Design the iron part of a small motor's rotor. It carries the winding and leads the magnets' flux through it.

- Turn inside two magnets of 130° arc, 24.8 mm bore and 33 mm length, with a 0.4 mm air gap. Assume 0.25 T in that gap.
- Stay within the magnets' length with 0.4 mm of rotor end play.
- Sit on a 3.17 mm shaft and pass on 0.15 N m at stall.
- Carry five coils, one for each commutator segment. Each has 100 turns of 0.315 mm wire, laid in from outside by a winding machine. Fill the winding space to half at most.
- Insulate the wire from the iron.
- Receive five tongues of a fan between the coils, 1.65 mm wide and centred at 11.3 mm radius.
- Speed: about 4,400 rpm free.
- Yearly number: 100,000.

The flux in the iron reverses twice a turn, or 2 x 4,400 / 60 = 147 times a second. A solid core would heat from eddy currents, so this one is stacked from stamped 0.5 mm sheets of M400-50A.

The magnets' bore and the air gap set the diameter at 24 mm. The length of 30 mm leaves 1.5 mm inside the magnets at each end, more than the end play.

Five coils need five teeth. Each gathers the flux of a fifth of the circumference: 0.25 x 15.3 / 3.2 = 1.2 T in a tooth 3.2 mm wide. The 7.2 mm hub carries the flux of a whole magnet, 0.25 x 12.2 x 2.27 / 4.05 = 1.7 T beside the bore.

The tooth heads are 1.4 mm thick. Each slot has about 40 mm² for 200 wires of 0.078 mm², so copper fills 39 %.

The slot mouths are 2 mm wide. With 0.15 mm of epoxy on each side they leave 1.7 mm for the wire and then for the fan's tongues. The 3.15 mm bore is a press fit on the shaft.

The part in build123d (millimetres):

```python
"""Core."""

from build123d import *

PRESS_BORE = 3.15
POLES = 5
CORE_D = 24
CORE_L = 30
CORE_HUB = 7.2
TOOTH_W = 3.2
SHOE_BORE = 21.2
SLOT_MOUTH = 2
bore = PRESS_BORE

with BuildPart() as core:
    with BuildSketch():
        Circle(CORE_D / 2)
        Circle(SHOE_BORE / 2, mode=Mode.SUBTRACT)
        with PolarLocations(CORE_D / 2, POLES, 180 / POLES):
            Rectangle(5, SLOT_MOUTH, mode=Mode.SUBTRACT)
        with PolarLocations(0, POLES):
            Rectangle(SHOE_BORE / 2 + 0.5, TOOTH_W, align=(Align.MIN, Align.CENTER))
        Circle(CORE_HUB / 2)
        Circle(bore / 2, mode=Mode.SUBTRACT)
    extrude(amount=CORE_L)

result = core.part
```
